Two ring halves lock a rubber cup to a metal fitting against a 540 N pull, at 5 to 70 °C, and this is the half that holds the nuts. Measured from the cup's lip and axis, the rubber rim is 55 mm outside and 45 mm inside, tops out at 13 mm, has a 3.5 mm wall below 10 mm and stands on a 60 mm shelf at 8 mm; the fitting has a 47 mm foot up to 9.8 mm, a 45.2 mm neck, a 54 mm flange from 13.8 to 14.5 mm with a 30 degree cone above it to 47.4 mm across, and a 45 mm disc up to 19 mm. The other half, 5,000 a year like this one, meets it at the split plane on 7.4 mm pads round two M4 screws (31.5 mm off the axis, 13.5 mm high, tips 12.2 mm past the plane), and has 2 mm pins (26.5 mm off, 17 mm high) reaching 5 mm past it; the ISO 10511 nuts see 1.5 N m.

The pull wedges the halves apart on the flange's cone, by up to 540 × tan 30° / 2π = 50 N at each screw, and the squeezed rubber adds to it. PA6-GF30 is stiff enough, and injection moulding forms the channel, pockets and sockets in one shot. All of them open along the screws, so the mould needs no slides.

The 54.4 mm bore squeezes the rim's head from 5 to 4.6 mm. A 50.8 mm bead leaves a 1.9 mm slot to the foot, which the head can't follow, and it runs out toward the split so that it doesn't nip the rubber. A ridge presses the shelf by 0.3 mm.

Matching pads take the screws' force. The nuts seat 3.5 mm from the split plane, deep in the ears, in 7.2 mm hexagons. Two crush ribs at 6.7 mm hold each nut when its screw is out. They press on the thickest walls. The sockets are 2.2 mm wide, for easy entry.

CAD program (CadQuery, mm):

```python
"""Rear ring half."""

import cadquery as cq
from math import atan2, cos, pi, radians, sin, sqrt, tan

CUP_H = 13
SHELF_Z = 8
RIM_D = 55
OVERHANG_Z = 10  # underside of the rim's overhang
DISC_Z = 19
FLANGE_D = 54  # the ring hangs on this flange
FLANGE_Z = CUP_H + 0.8  # room for the squeezed rim to bulge
FLANGE_LAND = 14.5
FLANK = 30
EDGE_BREAK = 0.3
RING_D, RING_LENGTH, RING_OPENING = 63, 75, 47.2
RING_Z0, RING_Z1 = SHELF_Z, DISC_Z
EAR_R = 18.5
EAR_BLEND, BLEND_GROWTH = 6, 4  # the blend between ear and body widens up the slope
CROWN_R, KNEE_R, HEEL_R = 6, 2, 1.5  # top edge, foot of the slope, lower edge
KNEE_Z, SLOPE = 12.3, 45
SPLIT, SPLIT_ROUND = 1, 0.3
RING_DRAFT = 0.6  # along the screws
RING_BORE = FLANGE_D + 0.4
BEAD_D, BEAD_Z, BEAD_LAND = 50.8, OVERHANG_Z, 0.6  # leaves a 1.9 mm slot to the foot, which the rim's 5 mm head can't pass
BEAD_RAKE, BEAD_ROUND = 10, 0.25  # slope of its top; its underside runs out to the ridge
BEAD_LEAD = 30  # the bead runs out toward the split, so that it doesn't nip the rim
RIDGE_D, RIDGE_Z, RIDGE_LAND = 57, SHELF_Z - 0.3, 1.2  # holds the cup's shelf down against the bead's squeeze, so that the lip stays in its plane
PAD_D, PAD_DRAFT = 7.4, 10  # stops round the screws: they meet in the split and take the screws' pull
GATE_X, GATE_PAD_W, GATE_PAD_L = 34, 2, 3  # land for the gate under one ear, level with the ridge and beyond the cup's shelf
PIN_X, PIN_Z = 26.5, 17
PINS = [(-PIN_X, PIN_Z), (PIN_X, PIN_Z)]
PIN_D, PIN_REACH, PIN_PLAY = 2, 5, 0.2  # they line the halves up before the rim is squeezed hard
SCREW_X, SCREW_Z = 31.5, 13.5
SCREWS = [(-SCREW_X, SCREW_Z), (SCREW_X, SCREW_Z)]
SCREW_HOLE = 4.5
MOUTH_ROUND = 0.2
NUT_SEAT, NUT_POCKET, NUT_CORNER = 3.5, 7.2, 0.5  # the nut's flats lie deep in the ear, where its wall bears their torque
NUT_GRIP, NUT_FLARE = 3, 3  # length of the pocket that grips, and the lead-in angle beyond it
RIB_AF, RIB_D, RIB_LEAD = 6.7, 1, 1.2  # crush ribs: they hold a nut of 6.78 to 7 across flats when the screws are out
RIB_ANGLE = 120  # the ribs stand on the two flats with the thickest walls, away from the ear's thin outer corner


def flank_z(r):
    """Height of the flange's flank at radius r."""
    return FLANGE_LAND + (FLANGE_D / 2 - r) * tan(radians(FLANK))


def fall(radius, beyond):
    """How far a round of this radius has fallen in, so far beyond its start."""
    return radius - sqrt(max(radius**2 - max(beyond, 0) ** 2, 0))


def ring_radii(z):
    """Radius of the ring's round body, and of an ear, at height z."""
    a = radians(SLOPE)
    heel = fall(HEEL_R, RING_Z0 + HEEL_R - z)
    crown = fall(CROWN_R, z - RING_Z1 + CROWN_R)
    low, high = KNEE_Z + KNEE_R * sin(a), RING_Z1 - CROWN_R * (1 - sin(a))
    shoulder = fall(KNEE_R, min(z, low) - KNEE_Z) + (min(max(z, low), high) - low) * tan(a) + max(crown - CROWN_R * (1 - cos(a)), 0)
    return RING_D / 2 - heel - shoulder, EAR_R - heel - crown


def split_face():
    """Workplane on the ring half's face at the split, facing into the half."""
    return cq.Workplane("XZ", origin=(0, -SPLIT / 2, 0))


def split_side():
    """All the space on the ring half's side of the split."""
    return split_face().rect(2 * RING_LENGTH, 2 * RING_LENGTH).extrude(RING_LENGTH)


def ring_level(z):
    """Outline of the ring half at height z: body and ears with their blends."""
    body, ear = ring_radii(z)
    blend = EAR_BLEND + BLEND_GROWTH * fall(CROWN_R, z - RING_Z1 + CROWN_R)
    lean = RING_DRAFT * (2 * (z - RING_Z0) / (RING_Z1 - RING_Z0) - 1)
    ear_x = RING_LENGTH / 2 - EAR_R

    # Centre of the blend, and its directions from the body and from the ear
    x = ((body + blend) ** 2 - (ear + blend) ** 2 + ear_x**2) / (2 * ear_x)
    y = -sqrt((body + blend) ** 2 - x**2)
    at_body, at_ear = atan2(-y, x), atan2(-y, x - ear_x)
    middle = (at_body + at_ear) / 2

    ear_mid = (ear_x + ear * cos(at_ear / 2), -ear * sin(at_ear / 2))
    ear_end = (ear_x + ear * cos(at_ear), -ear * sin(at_ear))
    blend_mid = (x - blend * cos(middle), y + blend * sin(middle))
    body_end = (body * cos(at_body), -body * sin(at_body))

    def left(p):
        return (-p[0], p[1])

    return (
        cq.Workplane("XY")
        .transformed(offset=(0, 0, z), rotate=(lean, 0, 0))
        .moveTo(ear_x + ear, 0)
        .threePointArc(ear_mid, ear_end)
        .threePointArc(blend_mid, body_end)
        .threePointArc((0, -body), left(body_end))
        .threePointArc(left(blend_mid), left(ear_end))
        .threePointArc(left(ear_mid), (-ear_x - ear, 0))
        .close()
        .val()
    )


def ring_skin():
    """Outside of a ring half: round body and ears, blended at each level. The levels lean together for draft."""
    heel = [RING_Z0 + HEEL_R * (1 - cos(k * pi / 10)) for k in range(5)]
    band = [RING_Z0 + HEEL_R + (RING_Z1 - CROWN_R - RING_Z0 - HEEL_R) * k / 7 for k in range(7)]
    crown = [RING_Z1 - CROWN_R * (1 - sin(k * pi / 36)) for k in range(19)]
    skin = cq.Solid.makeLoft([ring_level(z) for z in heel + band + crown])
    return cq.Workplane(obj=skin).intersect(split_side()).faces(">Y").edges().fillet(SPLIT_ROUND)


def ring_room(z0, z1):
    """What the ring encloses between z0 and z1: rim, flange and disc."""
    bore, bead, ridge, opening = RING_BORE / 2, BEAD_D / 2, RIDGE_D / 2, RING_OPENING / 2
    low, high = BEAD_Z - BEAD_LAND / 2, BEAD_Z + BEAD_LAND / 2
    section = (
        cq.Sketch()
        .polygon([
            (0, z0), (ridge, z0), (ridge, RIDGE_Z), (bead, low), (bead, high),
            (bore, high + (bore - bead) * tan(radians(BEAD_RAKE))), (bore, flank_z(bore)), (opening, flank_z(opening)), (opening, z1), (0, z1),
            (0, z0),
        ])
        .vertices(cq.selectors.BoxSelector((bead - 0.01, low - 0.01, -1), (bead + 0.01, high + 0.01, 1)))
        .fillet(BEAD_ROUND)
        .reset()
        .vertices(cq.selectors.BoxSelector((bore - 0.01, z0, -1), (bore + 0.01, z1, 1)))
        .fillet(EDGE_BREAK)
        .reset()
    )
    room = cq.Workplane("XZ").placeSketch(section).revolve(360, (0, 0, 0), (0, 1, 0))
    # Lead-in at the split
    mouth, depth = bore + SPLIT / 2, RING_BORE / 8
    throat = mouth - depth * tan(radians(BEAD_LEAD))
    lead_in = (
        cq.Workplane("XY", origin=(0, 0, z0))
        .polyline([(-mouth, 0), (-throat, -depth), (throat, -depth), (mouth, 0)])
        .close()
        .extrude(FLANGE_Z - z0)
    )
    return room.union(lead_in)


def ring_ridge():
    """The ridge under a ring half, before its inner flank is cut."""
    inner, land, top = RIM_D / 2, RIDGE_D / 2 + RIDGE_LAND, RING_Z0 + HEEL_R / 2
    return (
        cq.Workplane("XZ")
        .polyline([(inner, RIDGE_Z), (land, RIDGE_Z), (land + (top - RIDGE_Z) / tan(radians(SLOPE)), top), (inner, top)])
        .close()
        .revolve(360, (0, 0, 0), (0, 1, 0))
        .intersect(split_side())
    )


def screw_holes(seat):
    """Clearance holes for M4, cored from the split up to the seats."""
    return (
        cq.Workplane("XZ")
        .pushPoints(SCREWS)
        .circle(SCREW_HOLE / 2 + seat * tan(radians(RING_DRAFT)))
        .extrude(seat, taper=RING_DRAFT)
    )


def lead_ins(plane, places, diameter):
    """45 degree lead-ins for holes that run from the plane along its normal."""
    return plane.pushPoints(places).circle(diameter / 2 + EDGE_BREAK).extrude(2 * EDGE_BREAK, taper=45)


def pin_sockets():
    """Sockets for the other half's pins, with their lead-ins."""
    return (
        split_face()
        .pushPoints(PINS)
        .circle((PIN_D + PIN_PLAY) / 2)
        .extrude(PIN_REACH, taper=RING_DRAFT)
        .union(lead_ins(split_face(), PINS, PIN_D + PIN_PLAY))
    )


def ring_blank(seat):
    """A ring half with its ridge, channel, stop pads, gate pad and screw holes."""
    blank = (
        ring_skin()
        .union(ring_ridge())
        .cut(ring_room(RING_Z0 - 1, RING_Z1 + 1))
        .edges()
        .filter(lambda e: abs(e.Center().z - RING_Z1) < SPLIT)
        .sort(lambda e: e.Length())[-1]
        .fillet(MOUTH_ROUND)
    )
    pads = cq.Workplane("XZ").pushPoints(SCREWS).circle(PAD_D / 2).extrude(SPLIT, taper=-PAD_DRAFT)
    gate_pad = (
        split_face()
        .center(GATE_X, RIDGE_Z + HEEL_R / 2)
        .rect(GATE_PAD_W, HEEL_R)
        .extrude(GATE_PAD_L, taper=RING_DRAFT)
    )
    return blank.union(pads).union(gate_pad).cut(screw_holes(seat))


def nut_hexagon(growth, z):
    """The nut pocket's section at height z, grown by so much on every side."""
    r = (NUT_POCKET / 2 + growth) / cos(pi / 6)
    points = [(r * cos(radians(30 + 60 * k)), r * sin(radians(30 + 60 * k))) for k in range(6)]
    hexagon = cq.Sketch().polygon(points + points[:1]).vertices().fillet(NUT_CORNER + growth).reset()
    return hexagon.moved(cq.Location(cq.Vector(0, 0, z)))


def nut_pocket():
    """Pocket for an ISO 10511 M4 nut, from its seat along z: a hexagon that flares outward, less two crush ribs with ramps."""
    draft = NUT_GRIP * tan(radians(RING_DRAFT))
    flare = draft + (EAR_R - NUT_GRIP) * tan(radians(NUT_FLARE))
    grip = cq.Workplane("XY").placeSketch(nut_hexagon(0, 0), nut_hexagon(draft, NUT_GRIP)).loft()
    mouth = cq.Workplane("XY").placeSketch(nut_hexagon(draft, NUT_GRIP), nut_hexagon(flare, EAR_R)).loft()
    ramp = NUT_GRIP - RIB_LEAD / 2
    rib = (
        cq.Workplane("XZ")
        .polyline([(0, 0), (RIB_D / 2, 0), (RIB_D / 2, ramp), (RIB_D / 10, ramp + RIB_LEAD), (0, ramp + RIB_LEAD)])
        .close()
        .revolve(360, (0, 0, 0), (0, 1, 0))
        .val()
    )
    ribs = (
        cq.Workplane("XY")
        .polarArray((RIB_AF + RIB_D) / 2, RIB_ANGLE, 360, 2)
        .eachpoint(lambda loc: rib.moved(loc), useLocalCoordinates=True)
    )
    return grip.union(mouth).cut(ribs)


seat_plane = cq.Plane.named("XZ", (SCREW_X, -NUT_SEAT, SCREW_Z))
pocket = nut_pocket().val().moved(seat_plane.location)
pockets = cq.Workplane(obj=pocket).mirror("YZ", union=True)
half = (
    ring_blank(NUT_SEAT)
    .cut(lead_ins(cq.Workplane("XZ"), SCREWS, SCREW_HOLE))
    .cut(pin_sockets())
    .cut(pockets)
)

result = half
```
